- Locates battery packs at the rear of a moving table and carries two sensors that see whether a pack is there.
- Datum: middle of the fence's foot, on a 2 mm insulating facing.
- Under the facing is an 8 mm table with M4 threads at ±120 mm and 5 mm dowels at ±205 mm, standing 6 mm above the facing.
- Sensors: at ±145 mm, 26 mm up, looking forward from behind. The body is 12 wide and 31 high and reaches 11 mm in; M3 screws lie 14 mm either side.
- The welding head passes 83 mm above the foot.
- Worst load: a 50 kg pack, up to 200 mm high, thrown rearward at 17 m/s² in an emergency stop.
- Fitters remove it from above, and it must return to the same place.
- 100 a year.

A 50 kg pack at 17 m/s² presses with about 850 N, at worst at the top edge, 80 mm up. Against the 6 mm from the screws to the rear edge, that puts about 5.7 kN in each of two M4 screws, or 650 MPa, so they must be at least class 10.9.

A 12 mm flat bar of 6061-T6 is enough, sawn to 490 × 80 mm and milled for its details. The 12 mm also hides the sensors: their lenses stay behind the front face, safe from sliding packs. Each looks through a 16 × 36 mm window.

The screws enter from above, with their heads 50 mm down in the bar. A 40 mm screw then passes 30 mm of fence and the facing and fills the table's thread. One dowel fits a round hole and the other a slot, so the fence returns to its place without binding. The 80 mm height stays 3 mm under the head.

The model, in CadQuery:

```python
"""Rear fence."""

import math
import cadquery as cq

SIDES = (-1, 1)
SLIP = 0.03
DOWEL_PLAY = 2
FENCE_H, FENCE_T, FENCE_BOLT_X = 80, 12, 120
REAR_FENCE_L = 490
EYE_X, EYE_Z, EYE_WINDOW = 145, 26, (16, 36)
DOWEL_D, DOWEL_DEPTH, DOWEL_X = 5 + SLIP, 8, REAR_FENCE_L / 2 - 40


def point_length(d):
    """Height of a 118 degree drill point."""
    return d / 2 / math.tan(math.radians(59))


def blind_hole(d, depth, drill, deep):
    """A tapped or reamed hole with its deeper pilot, from the origin up."""
    return (
        cq.Workplane("XZ")
        .polyline([
            (0, 0),
            (d / 2, 0),
            (d / 2, depth),
            (drill / 2, depth),
            (drill / 2, deep),
            (0, deep + point_length(drill)),
        ])
        .close()
        .revolve(360, (0, 0), (0, 1))
    )


def fence_bar(length):
    """Screwed down from above onto two dowels, so that it comes back to its place."""
    slot = (
        cq.Workplane("XY")
        .center(DOWEL_X, 0)
        .slot2D(DOWEL_PLAY + DOWEL_D, DOWEL_D)
        .extrude(DOWEL_DEPTH)
    )
    hole = blind_hole(DOWEL_D, DOWEL_DEPTH, 4.9, DOWEL_DEPTH + 1).translate((-DOWEL_X, 0, 0))
    return (
        cq.Workplane("XY")
        .box(length, FENCE_T, FENCE_H, centered=(True, True, False))
        .faces(">Z")
        .workplane(origin=(0, 0, FENCE_H))
        .pushPoints([(s * FENCE_BOLT_X, 0) for s in SIDES])
        .cboreHole(4.5, 8, 50)
        .cut(slot)
        .cut(hole)
    )


windows = (
    cq.Workplane("XZ")
    .pushPoints([(s * EYE_X, EYE_Z) for s in SIDES])
    .rect(*EYE_WINDOW)
    .extrude(FENCE_T / 2, both=True)
    .edges("|Y")
    .fillet(4.5)
)
fence = fence_bar(REAR_FENCE_L).cut(windows)

# M3 threads beside the windows, from the rear face
eye_thread = blind_hole(3, 5.5, 2.5, 7).rotate((0, 0, 0), (1, 0, 0), 90)
for s in SIDES:
    for k in SIDES:
        fence = fence.cut(eye_thread.translate((s * EYE_X + k * 14, FENCE_T / 2, EYE_Z)))

result = fence
```
